This is the structural centre of a robotic mower's drive wheel, between the motor shaft and two rubber tyres. Heights run outward from the wheel's inner end.

- Drive: a steel hexagon, 20 mm across flats with 1 mm corner radii, from 10 to 32 mm. Its torque peaks at 10 N m in both directions.
- An M5 screw with a 15 mm washer pulls the wheel against the hexagon's end at 32 mm.
- Tyres: bore 190.2 mm, stretched on from outside, up to 48.4 mm. Six slots, 4 mm wide and out to a radius of 97.2 mm, take the torque; they end at 46.2 mm. The inner tyre starts at 0 mm with a recess for a flange, 1.6 mm deep and out to a radius of 97.8 mm. The outer tyre ends in an inward lip, 1.6 mm thick, down to a radius of 94.2 mm.
- A cover disc closes the wheel at 50 mm. Its three hooks, 12 mm wide, lie between radii of 89 and 91.5 mm, at 93, 213 and 333 degrees. They bend inward by 0.8 mm and catch at 31.9 mm.
- Wet grass, soil and stones.
- 40,000 a year.

Torque enters at a small hexagon and leaves at a large rim, so the core is a rim, a web and a hub in one moulding. PP-GF30 is stiff and takes up hardly any water.

The hexagonal socket is 21 mm deep. At 10 N m its flats see about 9 MPa when they bear over that whole depth, which takes a slight draft. With 0.05 mm beside each flat at the web, a draft of 0.57 degrees would leave 0.26 mm at the mouth, and the hexagon would bear near the web only. If 5 mm of depth carried, that would be 37 MPa, too much for PP-GF30 under a torque that reverses. So the gap at the mouth is 0.1 mm, which is a draft of 0.14 degrees on a polished core; 0.05 mm of bedding-in then brings the whole depth to bear. The 3.5 mm web starts at 32 mm, directly on the hexagon's end, where the screw clamps it. Six ribs tie hub to rim behind it.

The rim is 3 mm thick, and tapers from 192 mm across at the flange to 191.1 mm at the outer step. It stretches the tyres by 1.8 mm at the flange and by 0.9 mm at the step, and six keys drive them: 10 N m at a radius of 96.6 mm is 104 N, or 17 N per key. A flange at the inner end stops the tyres. A step at the outer end seats the lip, which the disc then covers.

Three windows in the web are 13 mm wide and leave about 1 mm behind each hook for its bend. The mould parts at the flange and needs no slides.

The model, in FreeCAD:

```python
"""Wheel core."""

import math
import FreeCAD as App
import Part
from FreeCAD import Vector

RIM_R, RIM_WALL, RIM_WIDTH = 96, 3, 50
TYRE_KEYS = 6
TYRE_LIP = 1.6
WEB_Z, WEB_T = 32, 3.5
DRIVER_AF, DRIVER_L = 20, 22
HOOKS = 3
DISC_TURN = 93
HOOK_R = 91.5
HOOK_W = 12
BARB = 1
COVE = 1.5


def tan(degrees):
    return math.tan(math.radians(degrees))


def polar(radius, degrees):
    return radius * math.cos(math.radians(degrees)), radius * math.sin(math.radians(degrees))


def outline(corners, inset=0.0, z=0.0):
    """A closed wire through corners (x, y, radius), moved inward by inset."""
    points = [Vector(c[0], c[1], z) for c in corners]
    sense = math.copysign(1, sum(a.x * b.y - a.y * b.x for a, b in zip(points, points[1:] + points[:1])))
    bends = []
    for k, corner in enumerate(corners):
        u = (points[k] - points[k - 1]).normalize()
        v = (points[(k + 1) % len(points)] - points[k]).normalize()
        turn = math.atan2(u.cross(v).z, u.dot(v))
        lead = math.tan(abs(turn) / 2)
        radius = corner[2] if len(corner) > 2 else 0
        apex = points[k] + Vector(-u.y - v.y, u.x + v.x, 0) * (sense * inset / (1 + u.dot(v)))
        crown = None
        if radius:
            radius = max(radius - inset * sense * math.copysign(1, turn), 0.5)
            crown = apex + (v - u).normalize() * (radius * (math.hypot(1, lead) - 1))
        bends.append((apex - u * (radius * lead), crown, apex + v * (radius * lead)))
    edges = []
    for (start, crown, end), following in zip(bends, bends[1:] + bends[:1]):
        if crown is not None:
            edges.append(Part.Arc(start, crown, end).toShape())
        edges.append(Part.LineSegment(end, following[0]).toShape())
    return Part.Wire(edges)


def prism(corners, start, end):
    """A body through an outline at two levels, each (z, inset)."""
    if start[1] == end[1]:
        return Part.Face(outline(corners, start[1], start[0])).extrude(Vector(0, 0, end[0] - start[0]))
    return Part.makeLoft([outline(corners, inset, z) for z, inset in (start, end)], True, True)


def drafted(corners, root, tip, draft=1.0):
    """An outline that narrows from the height root to the height tip."""
    return prism(corners, (root, 0), (tip, abs(tip - root) * tan(draft)))


def turned(corners):
    """A half section (radius, z, corner radius), revolved about z."""
    section = outline(corners)
    section.rotate(Vector(0, 0, 0), Vector(1, 0, 0), 90)
    return Part.Face(section).revolve(Vector(0, 0, 0), Vector(0, 0, 1), 360)


def rib(start, end, root, tip, thickness=1.6):
    """A drafted radial rib from start to end, with that thickness at its tip."""
    return prism(hook_plan(start, end, thickness), (root, -abs(tip - root) * tan(0.55)), (tip, 0))


def around(shape, count, start=0.0):
    return [shape.rotated(Vector(0, 0, 0), Vector(0, 0, 1), start + 360 * k / count) for k in range(count)]


def circle_of(diameter, count, start=0.0):
    return [polar(diameter / 2, start + 360 * k / count) for k in range(count)]


def hexagon(flats):
    return circle_of(flats / math.cos(math.radians(30)), 6)


def hook_plan(inside, outside, width):
    return [(inside, -width / 2), (outside, -width / 2), (outside, width / 2), (inside, width / 2)]


def make_wheel_core():
    """The tyres are stretched over its rim, between a flange at the inner end and the disc at the outer."""
    bore, web_top, hub_foot, step = RIM_R - RIM_WALL, WEB_Z + WEB_T, WEB_Z - DRIVER_L + 1, RIM_WIDTH - TYRE_LIP
    core = turned([(2.7, WEB_Z), (bore - 0.3, WEB_Z, COVE), (bore + 0.1, 0), (RIM_R + 1.8, 0), (RIM_R + 1.7, TYRE_LIP), (RIM_R, TYRE_LIP),
                   (RIM_R - 0.45, step), (bore + 1.2, step), (bore + 1.1, RIM_WIDTH), (bore - 0.1, RIM_WIDTH), (bore - 0.3, web_top, COVE), (2.7, web_top)])

    # Hub, ribs, and the keys that drive the tyres
    hub = drafted([(*p, 4) for p in hexagon(DRIVER_AF + 7)], WEB_Z + 1, hub_foot)
    core = core.fuse(hub).removeSplitter()
    hub_root = [e for e in core.Edges
                if all(abs(v.Z - WEB_Z) < 0.001 and math.hypot(v.X, v.Y) < DRIVER_AF for v in e.Vertexes)]
    core = core.makeFillet(COVE, hub_root)
    core = core.fuse(around(rib(12.5, bore + 1, WEB_Z + 1, 16, 2), 6)).removeSplitter()
    key = prism(hook_plan(RIM_R - 1, RIM_R + 1.2, 4), (1, 0), (RIM_WIDTH - 4, 0.45))
    core = core.fuse(around(key, TYRE_KEYS, 15)).removeSplitter()

    # The socket has little draft, so that the hexagon beds in over its whole depth; its core is polished.
    socket = prism([(*p, 1) for p in hexagon(DRIVER_AF)], (hub_foot, -0.1), (WEB_Z, -0.05))
    screw_hole = Part.makeCylinder(2.7, WEB_T, Vector(0, 0, WEB_Z))
    core = core.cut([socket, screw_hole]).removeSplitter()

    # Windows for the disc's hooks; beside each, the web is flat for its barb.
    window, flat = (hook_plan(HOOK_R - 3.6, HOOK_R + reach, HOOK_W + 1) for reach in (0.1, BARB - 0.05))
    for plan, z0, z1 in ((window, WEB_Z, web_top), (flat, WEB_Z - COVE, WEB_Z), (flat, web_top, web_top + COVE)):
        core = core.cut(around(prism(plan, (z0, 0), (z1, 0)), HOOKS, DISC_TURN)).removeSplitter()
    return core


result = make_wheel_core()
Part.show(result)
```
